An upright 8 mm aluminium plate carries a rover's wheel hub on its outer side. The wheel's load bends it sideways. A stiffener is wanted along its straight vertical edge, 65 mm from the wheel's axis.

Measure outward from the plate's inner face, and up from the wheel's centre.
- The edge runs from 0 to 200 mm up.
- A window in the plate, from 76 to 114 mm up, leaves a leg only 21 mm wide beside this edge.
- A 5 mm roof plate lies across the top at 200 mm, from −8 to +30 mm, and needs support there.
- The tyre begins at +46 mm.
- The 120 mm hub about the wheel's centre must stay clear.
- Bending moment: up to 70 N m.
- All joints to plate and roof are permanent.
- 12 a year.

Depth across the plate is what resists this bending, so I stand a 6 mm plate on edge against the knuckle. It is laser-cut from 6061-T6, which welds to its neighbours, and tumbled.

It is 14 mm wide at the wheel's centre, where the hub already stiffens the plate. Going up it widens on both sides. At the window's lower edge it is 32 mm deep, with a section modulus of 6 × 32² / 6 = 1020 mm³. Carrying all 70 N m alone it would see 68 MPa, and the plate takes a share.

The top runs from −8 to +30 mm, the full width of the roof, so that the roof can be welded along it. The outer edge stops 16 mm short of the tyre. The whole rib lies beyond the plate's edge, 5 mm clear of the hub. Its outer corner at 160 mm is rounded by 20 mm.

CAD program (CadQuery, mm):

```python
"""Knuckle rib. Stands on the knuckle plate's straight vertical edge: x runs outward from the rover's middle, with the plate's inner face at x = 274; y runs up from the wheel's centre."""

import cadquery as cq

KNUCKLE_Y = 274
KNUCKLE_T = 8
KNUCKLE_TOP = 200
RIB_T = 6
HOOD_Y = (266, 304)


def corner(x, y):
    """The upright edge at (x, y)."""
    return cq.selectors.NearestToPointSelector((x, y, RIB_T / 2))


KNUCKLE_OUT = KNUCKLE_Y + KNUCKLE_T

result = (
    cq.Workplane("XY")
    .polyline([
        (KNUCKLE_Y - 6, 0),
        (KNUCKLE_OUT, 0),
        (HOOD_Y[1], KNUCKLE_TOP - 40),
        (HOOD_Y[1], KNUCKLE_TOP),
        (HOOD_Y[0], KNUCKLE_TOP),
        (KNUCKLE_Y - 18, KNUCKLE_TOP - 80),
    ])
    .close()
    .extrude(RIB_T)
    .edges(corner(KNUCKLE_Y - 6, 0)).fillet(3)
    .edges(corner(HOOD_Y[1], KNUCKLE_TOP - 40)).fillet(20)
    .edges(corner(KNUCKLE_Y - 18, KNUCKLE_TOP - 80)).fillet(40)
)
```
